Turning this screw sets how thick a piece the locking plier will clamp. Datum: the rear face of the nut in the handle's end; distances run forward from it.

The nut is M6 × 1 and 8.5 mm long. Ahead of it the screw runs in a channel 7 mm wide. Its tip pushes a hardened steel link with a round foot, 3 mm thick and 3.5 mm in radius. The tip has to reach 21 mm forward, and to draw back to 7.6 mm. The handle's plastic grip ends 2.2 mm behind the datum, with an 8.8 mm hole round the screw; whatever the fingers turn must stay behind it.

The foot presses back with up to 5.5 kN along the axis, about 1.7 kN in normal use. The setting must not creep, and oily fingers must be able to turn it. Overall, no more than 35 mm long and 13 mm across.

We need 200,000 a year.

The shank follows from the reach: 21 mm forward and 2.2 mm of grip behind make 23.2 mm, so 24.5 mm leaves a little over 1 mm between knob and grip. M6 × 1 has a lead angle of 3.4 degrees, and friction holds the setting.

I cold head it from C45 wire and roll the thread and the knurl. The tip is a dog point, 4.5 mm across and 1 mm long, so any burr from the foot stays inside the nut's bore. That is the smallest section: 5,500 / 15.9 = 346 MPa.

Contact is harsher. A 3.5 mm radius, 3 mm wide, at 1.7 kN gives 0.418 × √(1,700 × 210,000 / 10.5) = 2,400 MPa, so the point is induction hardened to 52 HRC. At full overload it will bed in slightly.

The knob is 11.6 mm across and 6 mm long, with a diamond knurl for oily fingers. Nickel plating covers it all.

CAD program (CadQuery, mm):

```python
"""Adjusting screw. Origin at the middle of the tip, not at the nut; z runs back to the knob."""

import math

import cadquery as cq

THREAD = 6
SHANK_L = 24.5
KNOB_D = 11.6
KNOB_L = 6
KNOB_EDGE = 0.7
POINT_D, POINT_L = 4.5, 1  # dog point
KNURLS, KNURL_DEPTH, KNURL_TWIST = 20, 0.25, 42


def polar(length, angle):
    a = math.radians(angle)
    return (length * math.cos(a), length * math.sin(a))


r, knob, end = THREAD / 2, KNOB_D / 2, SHANK_L + KNOB_L
part = (
    cq.Workplane("XZ")
    .lineTo(POINT_D / 2, 0)
    .lineTo(POINT_D / 2, POINT_L)
    .lineTo(r, POINT_L + r - POINT_D / 2)
    .lineTo(r, SHANK_L)
    .lineTo(knob - KNOB_EDGE, SHANK_L)
    .tangentArcPoint((knob, SHANK_L + KNOB_EDGE), relative=False)
    .lineTo(knob, end - KNOB_EDGE)
    .tangentArcPoint((knob - KNOB_EDGE, end), relative=False)
    .lineTo(0, end)
    .close()
    .revolve(360, (0, 0, 0), (0, 1, 0))
)

star = [polar(knob + 0.1 - k % 2 * (KNURL_DEPTH + 0.1), k * 180 / KNURLS) for k in range(2 * KNURLS)]
for hand in (1, -1):  # diamond knurl
    ring = (
        cq.Workplane("XY", origin=(0, 0, SHANK_L))
        .circle(knob + 1)
        .polyline(star)
        .close()
        .twistExtrude(KNOB_L, hand * KNURL_TWIST, combine=False)
    )
    part = part.cut(ring)

result = part
```
